Between the back of a wall outlet's front housing and an uneven painted wall, this seal keeps splashes out to IP44 from −20 to 70 °C. It sits in a rebate 89.2 mm square with 4.6 mm corner radii and 1.3 mm deep, whose land is 1.7 mm wide, and the housing is screwed down until its outer edge touches the wall. Two drains, 8 mm wide and 48 mm apart, cut through the rebate's bottom side; they reach 5 mm out from the wall and must stay open. An 81.6 mm square plate, centred in the same opening, must stay free of it; 30,000 are needed a year.

A painted wall needs a seal that follows bumps and doesn't soak up water, so I choose closed-cell foam with an adhesive back. At 2 mm thick it is squeezed to the rebate's 1.3 mm, which is 35%. Across the two drains there is no land to press on it, so it keeps its 2 mm; that leaves 3 mm of their 5 mm open.

The land alone would give a ring 1.7 mm wide, too weak to cut and handle. I make the band 3 mm, the least web for a steel-rule die, and let 1.4 mm of it overhang inward. The outside is 89 mm square, 0.1 mm clear of the rebate on each side. The inside is 83 mm, which leaves 0.7 mm to the plate all round.

The model, in CadQuery:

```python
"""Wall gasket. At its free thickness; it sticks in the frame's rebate, which squeezes it onto the wall."""

import cadquery as cq

SIZE = 91
CORNER = 5.5
WEB = 1.5
REBATE_W = 89.2
GASKET_BAND = 3
WALL_GASKET_T = 2

width = REBATE_W - 0.2
opening = (
    cq.Workplane("XY")
    .rect(width - 2 * GASKET_BAND, width - 2 * GASKET_BAND)
    .extrude(WALL_GASKET_T)
    .edges("|Z")
    .fillet(WEB)
)
gasket = (
    cq.Workplane("XY")
    .rect(width, width)
    .extrude(WALL_GASKET_T)
    .edges("|Z")
    .fillet(CORNER - (SIZE - width) / 2)
    .cut(opening)
)

result = gasket
```
